At each end of its travel, a joint of a walking robot runs a steel pin against a cushion. Design that cushion. Distances start at the pin's centre when the joint is at the end of its range.
- Pin: 6 mm diameter, moving on a radius of 39.5 mm.
- Seat: its back wall is 6.5 mm beyond the pin's centre. It is 6.7 mm wide across the pin's path and 4 mm deep, with 1 mm of air above it.
- First contact: about 2° before the end of the range.
- Force if the motor drives into the stop at its 17 N m peak: 17 / 0.0395 = 430 N.
- Quantity: 400 a year, without a mould or a die.

A plain rubber block does this, cut by laser from 4 mm sheet so that the sheet fills the seat's depth. It is 6 mm wide, which leaves 0.7 mm for the rubber to bulge sideways. The seat is open toward the pin, so the block is glued to the back wall.

At the end of the range the pin's face is 6.5 - 3 = 3.5 mm from the back wall. A length of 5 mm is therefore squeezed by 1.5 mm, and contact begins 1.5 / 39.5 rad = 2.2° early. The corners have a 0.5 mm radius.

The block cushions a swinging leg, not a motor at full torque. The 430 N on its 6 x 4 mm face is 18 MPa, which would squeeze it well past 1.5 mm. The motor's control has to ease off first, and the overrun needs a test.

The part in FreeCAD (millimetres):

```python
"""Stop buffer. x runs across the pin's path and y along it, away from the pin; the origin is on the seat's floor, 4 mm beyond the pin's centre."""

import FreeCAD as App
import Part
from FreeCAD import Vector

BUFFER = (6, 5, 4)


def patch(long, wide, thick, corner_r):
    flat = Part.makeBox(long, wide, thick, Vector(-long / 2, -wide / 2, 0))
    corners = [e for e in flat.Edges if e.BoundBox.ZLength > thick / 2]
    return flat.makeFillet(corner_r, corners)


result = patch(*BUFFER, 0.5)
Part.show(result)
```
